- Moving contact of a rotary switch, 32 A per pole. Two leaves face each other across a 1.2 mm copper disc, 27 mm in diameter, and bridge two fixed contacts. Four poles take eight leaves, 24,000 a year.
- Datum: the shaft axis.
- Fixed contacts: 2 mm copper plates on opposite sides, inner edges 20 mm out, in the plane midway between the leaves. The leaves swing 80 degrees and ride onto them edgewise.
- The leaves must supply the contact pressure themselves.
- Drive: a plastic dog, 12 mm across four flats, 14.4 mm across its round corners. The bridge must be able to float along it.
- OFF: at least 5.5 mm of air to each fixed contact.
- Room: notches in the arc plates leave a radius of 30 mm, and 4.2 mm to each side of the middle plane.

The leaf has to conduct and act as a spring, so I stamp it from 0.8 mm hardened beryllium copper and silver plate it. Plastic would creep under a lasting contact force; here it only turns the bridge.

- **Pinch:** the pair stands 1.2 mm apart and grips 2 mm plates, so each tip is spread 0.4 mm. I estimate 10 N per tip, still to be tested.
- **Rivet holes:** they lie across the arms. Each arm can then flex over 24 mm from the middle; with rivets in line with the arms it would be 13.5 mm and far stiffer.
- **Arms:** 8 mm wide, so two carry 32 / (2 × 8 × 0.8) = 2.5 A/mm².
- **Tips:** corners reach 29.1 mm. Both edges flare 30 degrees and open a 4.4 mm mouth for the 2 mm plate.
- **Hub:** 13.5 mm radius leaves 6.5 mm of air at OFF.

The centre hole has 0.15 mm of play on the dog, so the bridge can centre itself.

The model, in OpenSCAD:

```openscad
// Contact leaf.

$fn = 96;

SIDES = [-1, 1];
LEAF_R = 28;
LEAF_HUB = 27;
LEAF_TIP = 18;
WING = 30;
LEAF_T = 0.8;
BRIDGE_RIVETS = [for (s = SIDES) [0, s * 10.5]];
DOG_D = 14.4;
DOG_FLATS = 12;

flat = 5.2;
wing = 3.2;
eps = 0.01;

function mirrored(half) =
    concat(half, [for (i = [len(half) - 1 : -1 : 0]) [-half[i][0], half[i][1]]]);

// Round holes.
module pegs(places, d, z0, z1) {
    for (place = places)
        translate([place[0], place[1], z0])
            cylinder(d = d, h = z1 - z0);
}

// Section of a sheet with both wings bent up; r is the inside radius.
module folded(t, r) {
    steps = 12;
    bend = flat - (r + t) * tan(WING / 2);  // where the flat ends
    tip = [flat + wing * cos(WING), wing * sin(WING)];
    polygon(mirrored(concat(
        [for (i = [0 : steps]) let (a = WING * i / steps)
            [bend + (r + t) * sin(a), (r + t) * (1 - cos(a))]],
        [tip, tip + t * [-sin(WING), cos(WING)]],
        [for (i = [steps : -1 : 0]) let (a = WING * i / steps)
            [bend + r * sin(a), t + r * (1 - cos(a))]]
    )));
}

// Section of the plastic dog with its four flats, widened by the play.
module dog(play, d = DOG_D) {
    intersection() {
        circle(d = d + play);
        square(DOG_FLATS + play, center = true);
    }
}

difference() {
    union() {
        // hub and arms, the arms ending inside the tips
        linear_extrude(LEAF_T)
            offset(r = -2) offset(delta = 2) {
                circle(d = LEAF_HUB);
                square([LEAF_TIP + LEAF_R, 8], center = true);
            }

        // flared tips ride onto the fixed contacts
        for (s = SIDES)
            translate([s * (LEAF_TIP + LEAF_R) / 2, 0, 0])
                rotate([90, 0, 90])
                    linear_extrude(LEAF_R - LEAF_TIP, center = true)
                        folded(LEAF_T, 2 * LEAF_T);
    }

    translate([0, 0, -eps])
        linear_extrude(LEAF_T + 2 * eps)
            dog(0.15);
    pegs(BRIDGE_RIVETS, 2.1, -eps, LEAF_T + eps);
}
```
